An outdoor animal figure has a long, slim neck on a welded cage. This part is the upper half of the neck's soft body, under a thin painted skin.

- Centre line, from the neck's pivot, in mm: (0, 0, 0), (-130, 0, 0), (-440, 122, 52), (-893, -52, 368), (-1178, -584, 460), (-1334, -701, 460), with bends of radius 200.
- The cage fills a Ø112 circle round that line, from 215 to 1,565 mm along it. Its top rod supports this part.
- A lower half meets it on the neck's widest line.
- It covers the line from 206 to 1,774 mm. The head's pivot is at 1,831 mm, and its mechanism needs a ball of radius 90 kept clear.
- Cloth cuffs, 1 mm thick and 19 mm long, must lie flush on both ends. The neck there is 83 mm in half width and 102 mm high at the root, 78 and 80 mm at the head.
- It should look like ringed reptile skin, and must not soak up rain or spray.
- 24 a year.

The part must be light, detailed and waterproof, and it carries no load of its own. I mould it in closed-cell polyurethane foam, with the wrinkles in the mould, so each neck comes out alike without carving.

The inside is a Ø112 bore that follows the centre line and seats on the cage. The last 209 mm stand free past the cage's end, as a closed tube once the lower half is glued on. At the head end a hollow of radius 90 opens it for the mechanism and leaves about 8 mm of foam at the rim. The neck narrows to 70 mm in half width, which leaves 70 − 56 = 14 mm of foam at the sides, and about 10 mm under the deepest wrinkle. The crest is thinner where the neck climbs at 33°: near 900 mm it stands 80 mm upright over the line, but only 80 × cos 33° = 67 mm square to it. That leaves 67 − 56 = 11 mm, and about 9 mm under a deep wrinkle.

The rings repeat every 19 mm. They wander and vary in depth, so they do not read as a machined thread. Each end steps down by the cloth's 1 mm for one wrinkle's length, and the cuff finishes flush. The split on the widest line lets the half drop over the cage from above and gives a smooth land for the glue.

The part in CadQuery (millimetres):

```python
"""Neck upper hide."""

import math
import cadquery as cq


def polar(r, degrees):
    return cq.Vector(r * math.cos(math.radians(degrees)), r * math.sin(math.radians(degrees)), 0)


NECK_CORNERS = [(0, 0, 0), (-130, 0, 0), (-440, 122, 52), (-893, -52, 368), (-1178, -584, 460)]
NECK_BEND = 200
HEAD_HEADING = 217
NOD_BAY = 195  # from the neck's last corner to the nod axis
NECK_MOUTH = (35, 124, 124)
NECK_SLEEVE = 225
NAPE_SLEEVE = (-76, 57)
CLOTH = 1
NECK_WRINKLE = 19
WRINKLE_SLOPE = 0.27
NECK_ROWS = [(*NECK_MOUTH, NECK_MOUTH[2]), (115, 94, 106, 88), (200, 84, 104, 78), (330, 81, 92, 76), (460, 86, 90, 88), (620, 83, 84, 90), (800, 76, 82, 84), (1030, 75, 78, 72),
             (1200, 72, 74, 71), (1400, 70, 71, 70), (1600, 70, 72, 70), (1700, 74, 76, 75), (1755, 78, 80, 79)]
NAPE_ROWS = [(NAPE_SLEEVE[1], 84, -84, 84), (85, 87, -87, 91)]
NECK_BORE = 112
NOD_HOLLOW = 90


def between(rows, t):
    """The row at station t, on curves that pass through the given rows and never overshoot them."""
    k = min(max(sum(r[0] <= t for r in rows) - 1, 0), len(rows) - 2)
    rate = lambda i, c: (rows[i + 1][c] - rows[i][c]) / (rows[i + 1][0] - rows[i][0])

    def slope(i, c):
        p, q = rate(max(i - 1, 0), c), rate(min(i, len(rows) - 2), c)
        return 2 * p * q / (p + q) if p * q > 0 else 0

    h = rows[k + 1][0] - rows[k][0]
    u = (t - rows[k][0]) / h
    return [(1 + 2 * u) * (1 - u) ** 2 * rows[k][c] + u * (1 - u) ** 2 * h * slope(k, c) + u * u * (3 - 2 * u) * rows[k + 1][c] + u * u * (u - 1) * h * slope(k + 1, c)
            for c in range(1, len(rows[0]))]


def bent(corners, r):
    """The centre line of a rod or tube, as straights and arcs in turn; r is the radius for all corners."""
    points = [cq.Vector(c) for c in corners]
    edges, last = [], points[0]
    for a, b, c in zip(points, points[1:], points[2:]):
        u, v = (b - a).normalized(), (c - b).normalized()
        half = u.getAngle(v) / 2
        start, end = b - u * (r * math.tan(half)), b + v * (r * math.tan(half))
        edges += [cq.Edge.makeLine(last, start), cq.Edge.makeThreePointArc(start, b + (v - u).normalized() * (r * (1 / math.cos(half) - 1)), end)]
        last = end
    return edges + [cq.Edge.makeLine(last, points[-1])]


def along(line, s):
    """The plane across a centre line at length s: z runs along the line, x lies level and points left."""
    for edge in line:
        if s <= edge.Length() or edge is line[-1]:
            break
        s -= edge.Length()
    u = min(max(s / edge.Length(), 0), 1)
    way = edge.tangentAt(u)
    return cq.Plane(edge.positionAt(u) + way * (s - u * edge.Length()), cq.Vector(0, 0, 1).cross(way), way)


def rod(line, d):
    """Round rod along a centre line."""
    start = cq.Plane(line[0].positionAt(0), normal=line[0].tangentAt(0))
    return cq.Workplane(start).circle(d / 2).sweep(cq.Wire.assembleEdges(line), transition="transformed")


RIB_POLES = [(0, 1), (7.5, 1.008), (22.5, 1.026), (45, 1.026), (67.5, 1.026), (82.5, 1.004), (90, 1)]  # a quarter round as a spline: angle, radius


def rib_pole(station, side, j):
    """One pole of the rib that runs from the top of a section down to its widest line, and the section's middle."""
    middle, ends, high = station
    turn, out = math.radians(RIB_POLES[j][0]), RIB_POLES[j][1]
    far, up = out * math.sin(turn), out * round(math.cos(turn), 9)
    return middle + (ends[side] - middle) * far + cq.Vector(0, 0, high * up), middle


def ribs(station, steps, depth=0):
    """Left and right ribs at the given stations. Where depth is not 0 they wander, and every second one is sunk as a wrinkle that comes and goes."""
    out = []
    for k, t in enumerate(steps):
        deep = depth if 0 < k < len(steps) - 1 else 0
        step = (steps[k + 1] - steps[k - 1]) / 2 if deep else 0
        ease = min(1, deep, k / 6, (len(steps) - 1 - k) / 6)
        pair = [[], []]
        for side in (0, 1):
            for j in range(len(RIB_POLES)):
                f = (0, 0, 0.38, 0.71, 0.93, 1, 1)[j] * (1 - 2 * side)
                at = t + step * ease * (0.9 * math.sin(0.23 * k + 3 * f) + 0.3 * math.sin(1.1 * k - 5 * f))
                pole, middle = rib_pole(station(at), side, j)
                if deep and k % 2:
                    pitch = (rib_pole(station(at + step / 2), side, j)[0] - rib_pole(station(at - step / 2), side, j)[0]).Length
                    pole += (middle - pole).normalized() * (pitch * WRINKLE_SLOPE * min(deep, 4 * ease) * (1 + 0.5 * math.sin(1.9 * k + 4 * f)))
                pair[side].append(pole)
        out.append(pair)
    return out


def arch(pair):
    """The cubic spline over the poles of a left and a right rib, with a knot at each whole number from 0 to 8 and a double one at the top."""
    p = pair[0][:0:-1] + pair[1][1:]
    # first pole and the weights, in twelfths, that give the point at each inner knot
    knots = [(1, 3, 7, 2), (2, 2, 8, 2), (3, 2, 7, 3), (5, 6, 6, 0), (6, 3, 7, 2), (7, 2, 8, 2), (8, 2, 7, 3)]
    points = [p[i] * (a / 12) + p[i + 1] * (b / 12) + p[i + 2] * (c / 12) for i, a, b, c in knots]
    tangents = [(p[1] - p[0]) * 3.0, None, None, None, (p[6] - p[5]) * 1.5, None, None, None, (p[11] - p[10]) * 3.0]
    return cq.Edge.makeSpline([p[0], *points, p[11]], tangents=tangents, parameters=[float(k) for k in range(9)], scale=False)


def chord(pair):
    return cq.Edge.makeLine(pair[1][-1], pair[0][-1])


def strips(edges):
    return [cq.Face.makeRuledSurface(a, b) for a, b in zip(edges, edges[1:])]


def closed(faces):
    return cq.Solid.makeSolid(cq.Shell.makeShell(faces)).fix()


def spaced(start, end, step):
    count = max(round(abs(end - start) / step), 1)
    return [start + (end - start) * k / count for k in range(count + 1)]


def wrinkled(pairs):
    """The half of a limb above its widest line."""
    caps = [cq.Face.makeFromWires(cq.Wire.assembleEdges([arch(p), chord(p)])) for p in (pairs[0], pairs[-1])]
    return closed(strips([arch(p) for p in pairs]) + strips([chord(p) for p in pairs]) + caps)


def straight(rows):
    """Stations of a limb that lies along x."""
    def station(x):
        left, right, high = between(rows, x)
        return cq.Vector(x, (left + right) / 2, 0), (cq.Vector(x, left, 0), cq.Vector(x, right, 0)), high
    return station


def curved(line, rows, square):
    """Stations of a limb that follows a centre line. Up to the length square they lie across the trunk, and then they come round to the line."""
    def station(s):
        wide, high, _ = between(rows, s)
        at = along(line, s)
        lag = math.degrees(math.atan(at.xDir.x / at.xDir.y)) * min(max(2 - s / square, 0), 1)
        across = polar(wide / math.cos(math.radians(lag)), math.degrees(math.atan2(at.xDir.y, at.xDir.x)) + lag)
        return at.origin, (at.origin + across, at.origin - across), high
    return station


def sunk(station, by):
    """The same stations, that much under the surface."""
    def inner(t):
        middle, ends, high = station(t)
        return middle, [end - (end - middle).normalized() * by for end in ends], high - by
    return inner


def cuff(station, at, pitch):
    """The ribs of the inside of a sleeve's cuff, one wrinkle (three ribs) long."""
    return [ribs(sunk(station, CLOTH + k % 2 * pitch / 2 * WRINKLE_SLOPE), [at + k * pitch / 2])[0] for k in range(3)]


def placed(plane, pairs):
    return [[[plane.toWorldCoords(pole) for pole in side] for side in pair] for pair in pairs]


NOD_AT = cq.Vector(NECK_CORNERS[-1]) + polar(NOD_BAY, HEAD_HEADING)
NOD_PLANE = cq.Plane(NOD_AT, polar(1, HEAD_HEADING), cq.Vector(0, 0, 1))
NECK_LINE = bent([*NECK_CORNERS, NOD_AT], NECK_BEND)
NECK_LENGTH = sum(edge.Length() for edge in NECK_LINE)


def nape_cuff():
    wide, high, _ = between(NECK_ROWS, NECK_LENGTH + NAPE_SLEEVE[0])
    rows = [(NAPE_SLEEVE[0], wide, -wide, high), *NAPE_ROWS]
    return cuff(straight(rows), NAPE_SLEEVE[0], NECK_WRINKLE)


def neck_ribs():
    station = curved(NECK_LINE, NECK_ROWS, NECK_SLEEVE)
    middle = ribs(station, spaced(NECK_SLEEVE + CLOTH, NECK_LENGTH + NAPE_SLEEVE[0] - CLOTH, NECK_WRINKLE / 2), 1)
    return cuff(station, NECK_SLEEVE - NECK_WRINKLE, NECK_WRINKLE) + middle + placed(NOD_PLANE, nape_cuff())


def neck_hollows():
    return rod(NECK_LINE, NECK_BORE).add(cq.Workplane(NOD_PLANE).sphere(NOD_HOLLOW))


form = wrinkled(neck_ribs())
hollows = neck_hollows()

result = cq.Workplane(obj=form).cut(hollows)
```
